A compass module rides on a thin mast above a drone, away from the motor currents. The piece to design carries the module on the mast's end.

What it meets:
- Below: an upright aluminium tube, 5 mm outside and 3 mm inside, cut square.
- Above: a flat-bottomed module, 32 x 29 mm and 24 g, without threads or lugs. Both corners on one of its 32 mm sides are cut off by 9 x 9 mm; the other two are square.

What it must do:
- Hold the module level and on the mast's axis.
- Disturb no magnetic field.
- Stay near 10 g, since weight up here makes the mast swing more slowly.
- Withstand sun, drizzle and 3 g landings.

100 a year are needed, so special tooling won't pay.

A magnetic material is ruled out beside a compass, and the shape is round about the mast. That makes it a turned part in 6061-T6, finished in one chucking, so disc and bore are true to each other. It is anodised for the weather.

The disc is 36 mm across and 3 mm thick. It supports the module over most of its base, with only the two square corners overhanging by about 3 mm. Since the module has no threads, it is held by double-sided tape on the flat face.

Under the disc is a hub of 8 mm diameter and 9 mm length, bored 5.1 mm. The mast is bonded in with 0.05 mm of adhesive all round, and its end meets the solid disc, which sets the height. In a 3 g landing the module weighs 0.7 N, so the bond is hardly loaded.

The whole piece weighs about 9 g.

The model, in build123d:

```python
"""Mast platform."""

from functools import cache
from build123d import *

MAST_D = 5
MAST_DISC = (36, 3)
MAST_SEAT = MAST_D + 0.1
MAST_HUB = 9
Z = Vector(0, 0, 1)
CUT = Mode.SUBTRACT


def at(point, way=Z):
    """A place whose z points along way."""
    return Location(Plane(origin=point, z_dir=way))


def bosses(d, length, points, way=Z, mode=Mode.ADD):
    with Locations(*[at(p, way) for p in points]):
        Cylinder(d / 2, length, align=(Align.CENTER, Align.CENTER, Align.MIN), mode=mode)


def holes(d, depth, points, way=-Z):
    bosses(d, depth, points, way, CUT)


def turned(*profile, mode=Mode.ADD):
    """Revolves (radius, z) corners about z."""
    with BuildSketch(Plane.XZ) as half:
        Polygon(*profile, align=None)
    revolve(half.sketch, Axis.Z, mode=mode)


@cache
def make_mast_platform():
    wide, thick = MAST_DISC
    with BuildPart() as p:
        turned((0, -MAST_HUB), (4, -MAST_HUB), (4, 0), (wide / 2, 0), (wide / 2, thick), (0, thick))
        holes(MAST_SEAT, MAST_HUB, [(0, 0, -MAST_HUB)], Z)
    return p.part


result = make_mast_platform()
```
